The deck of an indoor cart needs a corner guard, 800 a year in this hand, around a 9.5 mm plate whose underside is 312.5 mm above the floor and whose corner, measured from the cart's centre, lies at 652 × 437 mm with a 60 mm radius. The plate's lower outer edge has a 1.5 mm chamfer. The deck has M5 threads at (445, 427), (627, 412) and (642, 281); straight edge profiles end on 45° lines through (415.4, 437) and (652, 251.4), and a body cover ends below at 284.4 mm. The guard also carries two downward-looking sensors at (477, 448) and (663, 294), each 30 × 14 mm and 15 mm deep with screws 22 mm apart; their leads are already in place on the body when the deck is lowered.

The guard must absorb knocks, hide two sensors and hang from the deck, so I mould it in PC-ABS as a channel open downwards. It stands 23 mm outside the deck's corner with an 80 mm outer radius. A 3 mm tongue reaches 18 mm under the plate for the three screws.

The top is at 316 mm, 6 mm below the deck surface, where a pallet does not rub on it. The skin is 3 mm thick. The end walls are 2 mm and the inner wall is 1.7 mm at its lower edge, which keeps their sharp meeting from becoming a thick lump there. The inner wall's back leans, so it grows to 3.2 mm under the tongue.

The channel is 18 mm wide inside, enough for the 14 mm sensors. They screw to bosses that hang from the roof to 302 mm, so they sit above the lower edge at 285. Beside each, a notch 7 mm wide and open below lets the deck come down over the lead. Walls have 0.6° of draft, and edges where the mould halves meet lean 3°.

The model, in CadQuery:

```python
"""Scanner bumper. Corner of the deck's edge: a channel, open below, with a tongue under the deck."""

import math
import cadquery as cq

DECK_T = 9.53
CLEAR = {3: 3.4, 4: 4.5, 5: 5.5, 6: 6.6, 8: 9, 16: 17}  # ISO 273 clearance holes
HALF_L, HALF_W, HEIGHT, CORNER_R = 652, 437, 322, 60
STEP = 26
SEAM_X = 390
SEAM_Y = 226
BAND_Z = 285
OVERHANG = 23
BUMPER_R = 80
BUMPER_TOP = 316
TRIM_R = 8
TONGUE = 18
WALL, THIN_WALL, DRAFT, SHUT_OFF = 3, 2, 0.6, 3  # mouldings; edges beside which cavity and core meet lean by SHUT_OFF
ROOT_R = WALL / 2
DECK_Z = HEIGHT - DECK_T
BUMPER_SCREWS = [(445, HALF_W - 10), (627, 412), (HALF_L - 10, 281)]
SENSOR_X, SENSOR_Y, SENSOR_Z, SENSOR_OUT, SENSOR_SCREWS = 477, 294, 302, 11, [(11, 0), (-11, 0)]


def hollow(gap, z0, height, draft=DRAFT, r=ROOT_R):
    """A room inside the deck's round corner, widened by gap and run on past both seams; open at z0, rounded at its top."""
    x, y, corner = HALF_L + gap, HALF_W + gap, CORNER_R + gap
    return (
        cq.Workplane("XY", origin=(0, 0, z0))
        .moveTo(x, SEAM_Y - 15)
        .lineTo(x, y - corner)
        .tangentArcPoint((-corner, corner))
        .lineTo(SEAM_X - 15, y)
        .lineTo(SEAM_X - 15, SEAM_Y - 15)
        .close()
        .extrude(height, taper=draft)
        .faces(">Z")
        .edges()
        .fillet(r)
    )


def bumper_band(inset, inner, end=0):
    """A bumper between two distances out from the deck's edge, its slanted ends drawn in by end."""
    outer = OVERHANG - inset
    x, y = SEAM_X + STEP + end * math.sqrt(2), SEAM_Y + STEP + end * math.sqrt(2)
    outer_r, inner_r = BUMPER_R - OVERHANG + outer, CORNER_R + inner
    return (
        cq.Workplane("XY", origin=(0, 0, BAND_Z))
        .moveTo(HALF_L + inner, y + inner)
        .lineTo(HALF_L + outer, y + outer)
        .lineTo(HALF_L + outer, HALF_W + outer - outer_r)
        .tangentArcPoint((-outer_r, outer_r))
        .lineTo(x + outer, HALF_W + outer)
        .lineTo(x + inner, HALF_W + inner)
        .lineTo(HALF_L + inner - inner_r, HALF_W + inner)
        .tangentArcPoint((inner_r, -inner_r))
        .close()
        .extrude(BUMPER_TOP - inset - BAND_Z, taper=DRAFT)
        .faces(">Z")
        .edges(">X or >Y or >(1,1,0)")
        .fillet(TRIM_R - inset)
    )


def bumper_body():
    deck_room = hollow(0.4, HEIGHT, DECK_T).mirror("XY", (0, 0, HEIGHT))  # opens upward
    return bumper_band(0, -TONGUE).cut(deck_room)


def bumper_channel():
    """Its end walls, and its inner wall near the lower edge, are thinner than the outer wall, so that their pointed meeting is no lump there"""
    channel = bumper_band(WALL, THIN_WALL, THIN_WALL)
    beside_deck = cq.selectors.BoxSelector(
        (SEAM_X, SEAM_Y, BAND_Z + 1),
        (HALF_L + 2 * THIN_WALL, HALF_W + 2 * THIN_WALL, BUMPER_TOP),
        boundingbox=True,
    )
    inner_top = channel.faces(">Z").edges(beside_deck)
    return (
        channel.faces("<(1,-1,0) or >(1,-1,0)")
        .edges("not <Z")
        .add(inner_top)
        .fillet(THIN_WALL / 2)
    )


def bumper_back():
    """The open room under a bumper's tongue."""
    return hollow(0.3, BAND_Z, DECK_Z - WALL - BAND_Z, SHUT_OFF)


screw_holes = (
    cq.Workplane("XY", origin=(0, 0, DECK_Z - WALL))
    .pushPoints(BUMPER_SCREWS)
    .circle(CLEAR[5] / 2)
    .extrude(WALL)
)

# bosses and a notch for the lead
boss_h = BUMPER_TOP - WALL - SENSOR_Z
boss = cq.Solid.makeCone(3, 3.2, boss_h)
bore = cq.Solid.makeCone(1.2, 1.08, boss_h)
boss_places = cq.Workplane("XY", origin=(0, 0, SENSOR_Z)).pushPoints(
    [(SENSOR_X - u, HALF_W + SENSOR_OUT + v) for u, v in SENSOR_SCREWS]
    + [(HALF_L + SENSOR_OUT + v, SENSOR_Y + u) for u, v in SENSOR_SCREWS]
)
notches = (
    cq.Workplane("XY", origin=(0, 0, BAND_Z))
    .pushPoints([(SENSOR_X, HALF_W + 1), (HALF_L + 1, SENSOR_Y)])
    .rect(7, 7)
    .extrude(13, taper=2)
)

result = (
    bumper_body()
    .cut(bumper_channel())
    .cut(bumper_back())
    .cut(screw_holes)
    .union(boss_places.eachpoint(lambda loc: boss.moved(loc), True))
    .cut(boss_places.eachpoint(lambda loc: bore.moved(loc), True))
    .cut(notches)
)
```
